Fifteen thin encoder wires drop from a cable cap through a hole in a motor's aluminium cover. The joint under the cap must be watertight to IP65, and no wire may rub on metal. One part should do both. Origin midway between the cap's screws, on the cover's flat; y toward the motor's rear; mm.

- Cap rim: corners at (±6.7, −11.1), (±13.6, −4.2), (±13.6, 2.9) and (±11.8, 4.7).
- Screws at x ±11 stand on metal feet 4.4 across, which hold the rim 0.7 above the flat.
- Hole: 7.0 across at the origin, through a wall about 5 thick.
- Wires: 0.8 each, in three rows of five.
- Temperature: up to 100 °C.
- Yearly need: 20,000.

The two jobs meet at the same hole, so a flat seal and a grommet become one silicone moulding.

The plate is 0.9 mm thick, and the metal feet stop the cap at 0.7 mm, a squeeze of 22%. It follows the cap's outline and covers the whole area inside except the wire hole. Slots 4.8 mm wide, open to the sides, clear the feet.

The grommet hangs 5.2 mm below the plate, enough to line the wall. It is 7.0 mm across at the top and narrows by 0.6° a side, so it enters the hole easily and leaves the mould. Its wall is 0.85 mm, which leaves a bore of 5.3 mm at the top and 5.2 mm at the bottom. Three rows of five wires measure 4.0 × 2.4 mm, 4.7 mm across the corners, so they pass without being squeezed.

The model, in CadQuery:

```python
"""Feedback gasket. Its grommet lines the hole in the cover, so that no wire lies on metal."""

import math
import cadquery as cq

LEAD_HOLE_D = 7
LEAD_HOLE_Z = 68.8
FEEDBACK_GASKET = (0.9, 0.7)
LIMITER_FOOT_D = 4.4
GROMMET_WALL = 0.85
GROMMET_L = 5.2
CAP_HALF = 13.6
CAP_SCREW_X = 11
FEEDBACK_CAP_Z = 68.8
FEEDBACK_CAP_H = 9.1
FEEDBACK_CAP = ((0, ((6.7, -11.1), (CAP_HALF, -4.2), (CAP_HALF, 2.9), (11.8, 4.7))),
                (2.9, ((6.6, -11), (13.5, -4.1), (13.5, 2.8), (11.7, 4.6))),
                (FEEDBACK_CAP_H, ((6.3, -10.6), (12.4, -4.5), (12.4, 2), (10.7, 3.7))))


def lean(length, angle):
    return length * math.tan(math.radians(angle))


def cap_section(half, height):
    return (
        cq.Workplane("XY")
        .polyline([*half, *[(-x, y) for x, y in reversed(half)]])
        .close()
        .extrude(height)
        .edges("|Z")
        .fillet(0.8)
    )


def screw_slots(width, height):
    """Round each screw, and open to the cap's side."""
    return (
        cq.Workplane("XY")
        .rarray(2 * CAP_SCREW_X + 6, 1, 2, 1)
        .slot2D(6 + width, width)
        .extrude(height)
    )


def grommet(wall=0.0):
    """The grommet's outside or, less its wall, its bore."""
    top, r = FEEDBACK_GASKET[0], LEAD_HOLE_D / 2 - wall
    cone = cq.Solid.makeCone(
        r - lean(GROMMET_L + top, 0.6), r, GROMMET_L + top,
        pnt=cq.Vector(0, LEAD_HOLE_Z - FEEDBACK_CAP_Z, -GROMMET_L),
        dir=cq.Vector(0, 0, 1),
    )
    return cq.Workplane(obj=cone)


result = (
    cap_section(FEEDBACK_CAP[0][1], FEEDBACK_GASKET[0])
    .cut(screw_slots(LIMITER_FOOT_D + 0.4, FEEDBACK_GASKET[0]))
    .union(grommet())
    .cut(grommet(GROMMET_WALL))
)
```
